Index, middle finger and thumb of a prosthetic hand share one first segment. It houses the motor and carries the outer joint. 1,050 a year.

Datum: the knuckle's axis; x along the digit, y to its back.
- Bracket: flat face at x = 3.3, 14 mm wide, top at y = 22, with M1.6 threads at y = 5.6, 4.6 mm to each side. A round sleeve, 11.7 mm across, stands out to x = 8 about the motor's axis.
- Wheel: 4 mm wide, fixed at the knuckle while the digit swings round it. Its cam, 12.8 mm across about the datum, draws the fingers' cord and reaches past the bracket's face into the tube, to x = 5.3 at y = 3.6.
- Motor: 10 mm across, axis at y = 15, ending at x = 38.5, with two leads underneath.
- Outer joint: a 2 mm pin at (46, 14) in a fork 12.3 mm wide. The fork's second pin, 2 mm, circles it at 5.2 mm over 102° and must be stopped at both ends.
- A cord runs below the motor to a roller 3 mm across and 4 mm long, on a 1.5 mm pin at (37.5, 6.9).
- A spring 3 mm across hooks on a 1 mm pin at (50.2, 16.7).
- Loads: 19.6 N at a pad 77 mm out (thumb); 67 N in the cord (fingers).

A finger should stay slim, and the motor already takes 10 mm. I let the wall follow it closely: about 1.2 mm near the root and 0.8 mm at the motor's tail. The motor is held by the bracket, so the tube mainly has to carry bending. At the root, 19.6 N makes about 1.45 Nm. Against the back edge, 16.4 mm away, that is some 44 N in each of two M1.6 screws.

PA6 takes knocks in such thin walls, and the volume supports a mould. One core is drawn out at the root for motor, leads and cord. A second leaves at the joint and forms the slots for spring and roller. The bore therefore widens toward the root, and the outside tapers toward the joint.

The outer end is a round knob, 11.8 mm wide, inside the fork. A curved way in it lets the second pin swing, and its two ends are the stops. Cross holes are drilled in a jig after moulding.

CAD program (build123d, mm):

```python
"""Long tube."""

import math
from build123d import *

FINGERS = {  # spindle x, y, z; spindle to middle joint; angle off the palm as drawn
    "index": (96.5, -6.5, 30, 46, 74),
    "middle": (98.5, -5, 7.5, 46, 91),
    "ring": (94, -6.5, -13, 44, 91),
    "little": (89, -8, -31, 38, 95),
}
TRAVEL = 90
TIP_OPEN, TIP_RATIO = 12, 1.09  # middle joint: its angle on the stop, and degrees for each of the knuckle; cam and guide pin keep to this within 5 degrees
TIP_SHUT = TIP_OPEN + TIP_RATIO * TRAVEL
TIP_SPARE = 4
TIP_STOP = TIP_SHUT + TIP_SPARE
DRAFT = 1
DRILLED_FREE = 0.1
MOTOR_Y, MOTOR_D, MOTOR_FACE = 15, 10, -3.5
MOTOR_LONG, MOTOR_SHORT = 42, 34.5  # with the three-stage head; the short one is in the little finger
MOTOR_END_ROOM = 1
SLOT_HALF = 2.15
SOCKET_R = 5.85
SLEEVE_END = 8
SEAM, FLANGE, FLANGE_R, FLANGE_LOW = 2.5, 0.8, 7, 3.6
WINDOW_LOW = 8.4
ROOT_SCREW_Y = 5.6
ROOT_SCREW_Z = 4.6
ROOT = SEAM + FLANGE
TUBE_R, TUBE_END_R, TUBE_LOW, TUBE_END_LOW, TUBE_CORNER, CUFF_END = 6.7, 5.85, 6.8, 7.2, 4, 9
LIP_END, LIP_TOP, LIP_HALF, BLISTER_END, BLISTER_HALF = 7.5, 11, 6.7, 14, 2.4
SIGHT_X, SIGHT_WIDTH, SIGHT_Y = 6.6, 1.4, 20.3  # slot in which the bracket's sleeve shows
JOINT_Y, JOINT_PIN_D, KNOB_R, KNOB_HALF, KNOB_EDGE = 14, 2, 7, 5.9, 3
SPRING_SLOT, TENDON_SLOT, SPRING_PIN, SMALL_PIN_D = 1.6, 2.2, (4.2, 2.7), 1  # half widths; the pin from the middle joint
ROLLER_BACK = 8.5
ROLLER_Y = 6.9
ROLLER_PIN_D = 1.5
EAR_R = 2.1
EAR_HALF = 3.6
TURN_ROOF = 12.3
GUIDE_R, GUIDE_ANGLE, GUIDE_D = 5.2, -23, 2  # the tip link's pin: the tendon takes a round turn on it, and it stops the joint at both ends


def polar(r, angle):
    return (r * math.cos(math.radians(angle)), r * math.sin(math.radians(angle)))


def turned(point, angle):
    c, s = polar(1, angle)
    return (point[0] * c - point[1] * s, point[0] * s + point[1] * c)


def outline(corners):
    """A face through corners (x, y), or (x, y, radius) where they are rounded."""
    with BuildSketch() as face:
        Polygon(*[c[:2] for c in corners], align=None)
        for x, y, radius in (c for c in corners if len(c) > 2):
            fillet(face.vertices().sort_by_distance((x, y, 0))[0], radius)
    return face.sketch


def prism(face, axis, low, high):
    """The face drawn along an axis from low to high. Its own axes are y, z along "X"; x, z along "Y"; x, y along "Z"."""
    plane = {"X": Plane.YZ.offset(low), "Y": Plane.XZ.offset(-high), "Z": Plane.XY.offset(low)}[axis]
    return Solid.extrude(plane * face.face(), plane.z_dir * (high - low))


def drafted(face, half, draft=DRAFT):
    """The face drawn to both sides of the parting plane z = 0, with draft."""
    middle = face.face().outer_wire()
    end = middle.offset_2d(-half * math.tan(math.radians(draft)), kind=Kind.INTERSECTION)
    return Solid.make_loft([Pos(0, 0, -half) * end, middle, Pos(0, 0, half) * end], ruled=True)


def rod(d, start, end):
    way = Vector(end) - Vector(start)
    return Solid.make_cylinder(d / 2, way.length, Plane(start, z_dir=way))


def block(x, y, z):
    return Solid.make_box(x[1] - x[0], y[1] - y[0], z[1] - z[0], Plane((x[0], y[0], z[0])))


def arch(half, low, centre, corner, lean=0.0):
    """A section across a digit, in (y, z): half a circle about y = centre, on a foot with round corners whose sole rises by lean to each side."""
    rise = half * math.tan(math.radians(lean))
    with BuildSketch() as face:
        with BuildLine():
            ThreePointArc((centre, half), (centre + half, 0), (centre, -half))
            Polyline((centre, -half), (low + rise, -half), *([(low, 0)] if lean else []), (low + rise, half), (centre, half))
        make_face()
        fillet([v for v in face.vertices() if v.X < centre - 0.01 and abs(v.Y) > 0.01], corner)
    return face.sketch


def tapered(first, x0, second, x1):
    """A straight loft along x between two sections in (y, z)."""
    return Solid.make_loft([Plane.YZ.offset(x) * face.face().outer_wire() for face, x in ((first, x0), (second, x1))], ruled=True)


def blade(x0, x1, y, half, draft=DRAFT):
    """A core of rectangular section that is drawn out toward x0: y and half are its sizes at its tip x1."""
    more = abs(x1 - x0) * math.tan(math.radians(draft))
    ends = [outline([(y[0] - k, -half - k), (y[1] + k, -half - k), (y[1] + k, half + k), (y[0] - k, half + k)]) for k in (more, 0)]
    return tapered(ends[0], x0, ends[1], x1)


def motor_of(length):
    return MOTOR_LONG if length > 40 else MOTOR_SHORT


def tube_bore(length):
    """The room for sleeve, motor, leads and tendon, and for the wheel's cam: one core, drawn out at the root."""
    end, tip = MOTOR_FACE + motor_of(length) + MOTOR_END_ROOM, MOTOR_D / 2 + 0.08
    more = (end - ROOT + 1) * math.tan(math.radians(0.55))
    channel = [outline([(WINDOW_LOW - k, -3.5 - k, 1), (MOTOR_Y, -3.5 - k), (MOTOR_Y, 3.5 + k), (WINDOW_LOW - k, 3.5 + k, 1)]) for k in (more, 0)]
    with BuildPart() as bore:
        with BuildSketch(Plane((0, MOTOR_Y, 0))):
            Polygon((ROOT - 1, 0), (end, 0), (end, tip), (SLEEVE_END + 0.2, tip + more * 0.85), (SLEEVE_END + 0.2, SOCKET_R + 0.04), (ROOT - 1, SOCKET_R + 0.1), align=None)
        revolve(axis=Axis((0, MOTOR_Y, 0), (1, 0, 0)))
        add(tapered(channel[0], ROOT - 1, channel[1], end))
        add(blade(ROOT - 1, 6.1, (FLANGE_LOW - 1, WINDOW_LOW + 1), SLOT_HALF))
        add(prism(outline([(5, 5.4), (BLISTER_END - 2, WINDOW_LOW), (BLISTER_END - 2, 9), (5, 9)]), "Z", -1.2, 1.2))
        for side in (1, -1):
            add(rod(1.8, (ROOT - 1, ROOT_SCREW_Y, side * ROOT_SCREW_Z), (LIP_END, ROOT_SCREW_Y, side * ROOT_SCREW_Z)))
    return bore.part


def knob_slots(length):
    """The slots for the spring and for tendon and roller: one core, drawn out at the middle joint."""
    far = length + KNOB_R + 1
    with BuildPart() as slots:
        add(blade(far, length - 4, (WINDOW_LOW, JOINT_Y + KNOB_R + 1), SPRING_SLOT, 0.6))
        add(blade(far, length - ROLLER_BACK, (WINDOW_LOW, TURN_ROOF), SPRING_SLOT, 0.6))
        add(blade(far, length - ROLLER_BACK - 4, (ROLLER_Y - EAR_R - 1, WINDOW_LOW + 1.2), TENDON_SLOT - 0.1, 0.6))
    return slots.part


def guide_way():
    """Where the tip link's pin swings round the middle joint; the two ends are the joint's stops."""
    first, last, wires = GUIDE_ANGLE - TIP_OPEN, GUIDE_ANGLE - TIP_STOP, []
    for z, more in ((-8, 0.06), (0, -0.02), (8, 0.06)):
        r, inner = GUIDE_D / 2 + more, GUIDE_R - GUIDE_D / 2 - 0.15 - more
        a, b = turned((inner, r), first), turned((inner, -r), last)
        corners = [b, turned((GUIDE_R + 0.9 + more, -r), last), (-3.8 - more, -12), (12, -12), turned((12, r), first), a]
        wires.append(Pos(0, 0, z) * Wire([Edge.make_three_point_arc(a, polar(inner, (first + last) / 2), b), *(Edge.make_line(p, q) for p, q in zip(corners, corners[1:]))]))
    return Solid.make_loft(wires, ruled=True)


def tube_form(length):
    joint = Pos(length, JOINT_Y)
    ear = (length - ROLLER_BACK, ROLLER_Y)
    with BuildPart() as knob:
        with BuildSketch(Plane.XZ):
            add(outline([(0, -KNOB_HALF), (KNOB_R - 0.1, -KNOB_HALF, KNOB_EDGE), (KNOB_R, 0), (KNOB_R - 0.1, KNOB_HALF, KNOB_EDGE), (0, KNOB_HALF)]))
        revolve(axis=Axis.Z)
    with BuildPart() as form:
        add(tapered(arch(TUBE_R, TUBE_LOW + 0.1, MOTOR_Y, TUBE_CORNER, 1.5), ROOT, arch(TUBE_END_R - 0.1, TUBE_END_LOW, MOTOR_Y, TUBE_CORNER, 1.5), length - 0.5))
        add(prism(arch(FLANGE_R, TUBE_LOW, MOTOR_Y, TUBE_CORNER + 0.5, 1.5), "X", ROOT, CUFF_END))
        add(joint * knob.part)
        add(prism(outline([(FLANGE_LOW + 0.12, -LIP_HALF, 1.5), (FLANGE_LOW, 0), (FLANGE_LOW + 0.12, LIP_HALF, 1.5), (LIP_TOP, LIP_HALF), (LIP_TOP, -LIP_HALF)]), "X", ROOT, LIP_END))
        add(drafted(outline([(LIP_END - 1, FLANGE_LOW + 0.1), (LIP_END + 1.2, FLANGE_LOW + 0.1, 1.5), (BLISTER_END + 1, TUBE_LOW + 0.8), (LIP_END - 1, TUBE_LOW + 0.8)]), BLISTER_HALF))
        add(drafted(outline([(ear[0] - 3.8, 9.4), (ear[0] - 1.7, ear[1] - EAR_R, 1.6), (ear[0] + EAR_R, ear[1] - EAR_R, 1.6), (ear[0] + EAR_R, 9.4)]), EAR_HALF))
        add(joint * guide_way(), mode=Mode.SUBTRACT)
        add(block((SIGHT_X - SIGHT_WIDTH / 2, SIGHT_X + SIGHT_WIDTH / 2), (SIGHT_Y, 25), (-8, 8)), mode=Mode.SUBTRACT)
    return form.part


def tube_holes(length):
    """Cross holes, drilled after moulding: x, y, diameter."""
    return [(length, JOINT_Y, JOINT_PIN_D + DRILLED_FREE), (length + SPRING_PIN[0], JOINT_Y + SPRING_PIN[1], SMALL_PIN_D), (length - ROLLER_BACK, ROLLER_Y, ROLLER_PIN_D)]


length = FINGERS["middle"][3]

with BuildPart() as piece:
    add(tube_form(length))
    add(tube_bore(length), mode=Mode.SUBTRACT)
    add(knob_slots(length), mode=Mode.SUBTRACT)
    for x, y, d in tube_holes(length):
        with Locations((x, y)):
            Hole(d / 2)

result = piece.part
```
